- Purpose: in a robot's finger, guide the cords of an outer joint past a joint nearer the palm, so that they follow the bend.
- It turns freely on a greased 3 mm steel pin.
- It sits in a gap 2.8 mm wide, between the fixed ear of one link and the tongue of the next. The links leave a radius of 5 mm free round the pin.
- Two braided polyethylene cords, 0.6 mm thick, run on it, and each takes a full turn round it. Each pulls with up to 166 N.
- The joint bends up to 100°, a few times a minute.
- Kitchen damp and wet hands are to be expected.
- Quantity: 3,600 a year.

At 100° of bend a cord's pull loads the pin with 2 × 166 × sin 50° = 254 N. Over 3 × 2.6 mm that is 33 MPa, which greased brass on steel can take at this slow, short movement.

The width of 2.6 mm leaves 0.1 mm of play on each side. Flanges of 0.4 mm leave a groove 1.8 mm wide, enough for three cord widths side by side: as the joint bends, one cord's turn overlaps itself, and the other cord lies beside it.

The groove's floor is 7 mm across, nearly 12 cord diameters, which is gentle on the braid. The flanges reach 9.6 mm, so they stand 1.3 mm above the floor and a slack cord stays in. They still clear the links by 0.2 mm.

The bore is 3.1 mm, for a free fit. Both ends are alike, so the sheave cannot be fitted the wrong way round. At thousands a year, free-cutting brass from the bar suits the lathe; nickel plating keeps it from tarnishing.

The model, in build123d:

```python
"""Finger sheave."""

from build123d import *

def turned(*corners):
    """A piece turned about z from the corners of its section: (diameter, z), or (diameter, z, chamfer)."""
    points = [Vector(c[0] / 2, c[1]) for c in corners]
    outline = []
    for k, (corner, p) in enumerate(zip(corners, points)):
        outline += [p + (q - p).normalized() * corner[2] for q in (points[k - 1], points[(k + 1) % len(points)])] if len(corner) > 2 else [p]
    with BuildPart(mode=Mode.PRIVATE) as part:
        with BuildSketch(Plane.XZ):
            Polygon(*outline, align=None)
        revolve(axis=Axis.Z)
    return part.part


TONGUE = 4.4
FORK = 10
FORK_PLAY = 0.1
SHEAVE_D, SHEAVE_GROOVE, SHEAVE_FLANGE = 9.6, 7, 0.4
SHEAVE_WIDTH = (FORK - TONGUE) / 2 - 2 * FORK_PLAY
PIN_D = 3
PIN_PLAY = 0.1

half, hole = SHEAVE_WIDTH / 2, PIN_D + PIN_PLAY
side = [(hole, half), (SHEAVE_D, half), (SHEAVE_D, half - SHEAVE_FLANGE), (SHEAVE_GROOVE, half - SHEAVE_FLANGE)]

result = turned(*[(d, -z) for d, z in side], *side[::-1])
```
